A fingertip on top of a robot vacuum has to work a small switch on the circuit board far below, through this piece; the robot has two, so 400,000 are made a year. Measured upward from the board, the switch's body ends at 3.5 mm and its 3.5 mm round plunger at 7 mm, with 0.25 mm of travel. Above it the deck lies between 14.4 and 17.4 mm with an 18.6 mm hole, and the cover's face at 21.4 mm with an 18 mm hole, all on one axis; the piece goes onto the switch before the deck is lowered, and must not come out through it.

The switch is narrow and the fingertip wide, so the button is a hollow ABS cap, 17 mm across, with a thin stem in its middle. Its draft narrows it to 16.8 mm at the top, so the cap leaves about 0.6 mm all round in the cover. It stands 0.2 mm proud, so a full press brings it about flush.

The stem, 6.2 mm thick at its root, ends 5 mm above the board, clear of the switch's body. Its socket is 2 mm deep and 0.05 mm tighter than the plunger, so the button stays on the switch during assembly. A 2.6 mm core runs on up the stem to keep its wall even.

A flange of 20.2 mm cannot pass the deck's 18.6 mm hole. Its top lies 0.8 mm under the deck, so it never rubs in use. The mould parts under that flange and fills through its edge, where nobody sees the mark.

The part in build123d (millimetres):

```python
"""Button, on its own axis; z counts up from the floor under the robot, so the board's top lies at 58.6."""

from build123d import *

DRAFT = 0.6
PRESS = 0.05
TOP_Z = 80
BUTTON_D = 17
BUTTON_FOOT = 70.8
BOARD_Z = 57
BOARD_T = 1.6
BOARD_TOP = BOARD_Z + BOARD_T


def discs(diameter, *centres):
    with BuildSketch() as outline:
        with Locations(*(centres or [(0, 0)])):
            Circle(diameter / 2)
    return outline.sketch


def polygon(*corners, radius=0):
    """A third number on a corner is a radius of its own."""
    points = [tuple(corner)[:2] for corner in corners]
    area = sum(a[0] * b[1] - b[0] * a[1] for a, b in zip(points, points[1:] + points[:1]))
    with BuildSketch() as outline:
        Polygon(*(points if area > 0 else points[::-1]), align=None)
        if radius:
            fillet(outline.vertices(), radius)
        for x, y, own in (corner for corner in corners if len(corner) == 3):
            fillet(outline.vertices().sort_by_distance((x, y, 0))[0], own)
    return outline.sketch


def prism(outline, z0, z1, draft=DRAFT):
    """The outline at z0, drawn up or down to z1 and narrowing on the way."""
    solids = []
    for face in outline.faces():
        face, way = face if face.normal_at().Z > 0 else -face, Vector(0, 0, abs(z1 - z0))
        solid = Solid.extrude_taper(face, way, draft) if draft else Solid.extrude(face, way)
        solids.append(Pos(0, 0, z0) * (solid if z1 > z0 else solid.mirror(Plane.XY)))
    return solids[0] if len(solids) == 1 else Compound(solids)


def pad(outline, z0, z1, draft=DRAFT):
    add(prism(outline, z0, z1, draft))


def pocket(outline, z0, z1, draft=DRAFT):
    add(prism(outline, z0, z1, draft), mode=Mode.SUBTRACT)


def spun(*section):
    """A section in radius and height, revolved about z; the seam lies at the rear."""
    with BuildPart() as ring:
        revolve(Plane.YZ * polygon(*section), Axis.Z)
    return ring.part


top, socket = TOP_Z + 0.2, BOARD_TOP + 5
with BuildPart() as button:
    add(spun((0, top), (BUTTON_D / 2 - 0.1, top), (BUTTON_D / 2, BUTTON_FOOT + 1.4), (BUTTON_D / 2 + 1.6, BUTTON_FOOT + 1.4), (BUTTON_D / 2 + 1.6, BUTTON_FOOT),
             (BUTTON_D / 2 - 1.4, BUTTON_FOOT), (BUTTON_D / 2 - 1.6, top - 1.8), (0, top - 1.8)))
    fillet(button.edges().filter_by(GeomType.CIRCLE).group_by(Axis.Z)[-1], 0.6)
    pad(discs(6.2), top - 1, socket)  # the stem and its socket for the switch's 3.5 mm button; the flange keeps it under the deck
    pocket(discs(3.5 - PRESS), socket, socket + 2, 0)
    pocket(discs(2.6), socket + 2, top - 1.8)

result = button.part
```
